The pressure tube of a small air cylinder, between two end caps. Positions are from the bore's axis and the rear end; the air ports face −Y.

- 25 mm bore, up to 10 bar. The piston is 7.6 mm long and travels 15 mm; cap spigot and buffer take 3.7 mm at each end.
- Passes O-rings of 25.5 mm and a piston seal of 25.7 mm at assembly.
- M8 × 1 cap screws reach 12.2 mm in: from the rear at (13, 13) and (−13, −13), from the front at (13, −13) and (−13, 13).
- 6 mm guide rods enter from the front in line with the rear screws, down to 15 mm from the rear end.
- Takes cylinder switches on the three sides without ports; their slot is 5.2 mm at the mouth and 6.6 × 3.3 mm inside.
- No wider than 45 mm. 1,500 a year.

Piston, stroke and both ends add up to 7.6 + 15 + 2 × 3.7 = 30 mm, which sets the length. The section is the same all along, so an extruded 6063-T6 profile brings the outline, the three T-slots and the rough bore with it. It is sawn, faced, bored, drilled and tapped.

The channels are 7 mm, the core size of M8 × 1. They are tapped 14 mm deep from the end that takes the screw, and the rest stays open for the guide rods with 0.5 mm around them.

At 39 mm square, the slot floors lie 1.95 mm from the bore and the threads 1.88 mm. At 10 bar that wall sees 1 × 12.5 / 1.88 = 6.6 MPa.

The bore is honed, hard anodised and polished for the seal. Each mouth opens to 25.9 mm over a 1.2 mm lead-in at 20°, wider than the largest ring, so nothing is cut on the way in.

The model, in build123d:

```python
"""Barrel."""

from math import radians, tan
from build123d import *

BORE = 25
STROKE = 15
BARREL_W = 39
BARREL_L = 15 + STROKE
CORNER_PITCH = 26  # ISO 21287 mounting square
FLANK_R = 16  # the side faces curve in beyond the corner holes
CORNER_R = 1.5
EDGE = 0.3  # edge break
DRILL_POINT = 140
SLOT_MOUTH = 5.2
SLOT_W = 6.6
SLOT_H = 3.3
SLOT_FLOOR = 14.45  # from the axis
SLOT_R = 0.5
SLOT_LIP_R = 0.5
SLOT_ANGLES = (0, 90, 180)
CHANNEL_D = 7  # core size of M8 x 1
CHANNEL_TAP = 14
BORE_LEAD, LEAD_ANGLE = 1.2, 20  # the mouth is 25.9 across, for O-rings of 25.5 and a piston seal of 25.7
COLLAR_D = 8
GUIDE_CORNERS = [(s * CORNER_PITCH / 2, s * CORNER_PITCH / 2) for s in (-1, 1)]  # also the rear collar screws
SCREW_CORNERS = [(x, -y) for x, y in GUIDE_CORNERS]  # the front collar screws


def point(d):
    """Height of a drill's point."""
    return d / 2 / tan(radians(DRILL_POINT / 2))


def turned(*outline):
    """A body of revolution about z from (diameter, z) corners."""
    with BuildPart(mode=Mode.PRIVATE) as body:
        with BuildSketch(Plane.XZ):
            Polygon(*[(d / 2, z) for d, z in outline], align=None)
        revolve(axis=Axis.Z)
    return body.part


def stepped_hole(*steps, lead=EDGE, blind=False):
    """The room of a hole that runs from z = 0 down through (diameter, depth) steps, with a lead-in."""
    outline, top = [(0, 0), (steps[0][0] + 2 * lead, 0)], lead
    for d, depth in steps:
        outline += [(d, -top), (d, -depth)]
        top = depth
    return turned(*outline, (0, -top - blind * point(d)))


def lead_in(run):
    """Length and height of a shallow lead-in."""
    return run, run * tan(radians(LEAD_ANGLE))


def from_above(spots, z):
    return Locations(*[(x, y, z) for x, y in spots])


def from_below(spots, z):
    return Locations(*[Location((x, y, z), (180, 0, 0)) for x, y in spots])


def blank_profile(width):
    """A square whose two side faces curve in towards the corners."""
    with BuildSketch(mode=Mode.PRIVATE) as section:
        RectangleRounded(width, CORNER_PITCH + 2 * FLANK_R, FLANK_R)
        Rectangle(2 * width, width, mode=Mode.INTERSECT)
        fillet([v for v in vertices() if abs(v.Y) > width / 2 - 0.01], CORNER_R)
    return section.sketch


def profile(width, inner_r=SLOT_R):
    """The barrel's section, with its three T-slots."""
    half, roof, undercut = width / 2, SLOT_FLOOR + SLOT_H, (SLOT_W - SLOT_MOUTH) / 2
    wall = [(SLOT_FLOOR, SLOT_W / 2), (roof - undercut / 2, SLOT_W / 2), (roof + undercut / 2, SLOT_MOUTH / 2), (width, SLOT_MOUTH / 2)]
    with BuildSketch(mode=Mode.PRIVATE) as slot:
        Polygon(*[(x, -y) for x, y in wall], *reversed(wall), align=None)
        fillet([v for v in vertices() if v.X < roof], inner_r)
        fillet([v for v in vertices() if roof < v.X < half and abs(v.Y) < SLOT_MOUTH / 2 + 0.01], SLOT_LIP_R)
    with BuildSketch(mode=Mode.PRIVATE) as section:
        add(blank_profile(width))
        for angle in SLOT_ANGLES:
            add(slot.sketch.rotate(Axis.Z, angle), mode=Mode.SUBTRACT)
        fillet([v for v in vertices() if max(abs(v.X), abs(v.Y)) > half - 0.01 and min(abs(v.X), abs(v.Y)) < SLOT_W], SLOT_LIP_R)
    return section.sketch


with BuildPart() as barrel:
    extrude(profile(BARREL_W), BARREL_L)
    run, rise = lead_in(BORE_LEAD)
    add(turned((0, 0), (BORE + 2 * rise, 0), (BORE, run), (BORE, BARREL_L - run), (BORE + 2 * rise, BARREL_L), (0, BARREL_L)), mode=Mode.SUBTRACT)
    channel = stepped_hole((COLLAR_D, CHANNEL_TAP), (CHANNEL_D, BARREL_L))
    with from_above(SCREW_CORNERS, BARREL_L):
        add(channel, mode=Mode.SUBTRACT)
    with from_below(GUIDE_CORNERS, 0):
        add(channel, mode=Mode.SUBTRACT)

result = barrel.part
```
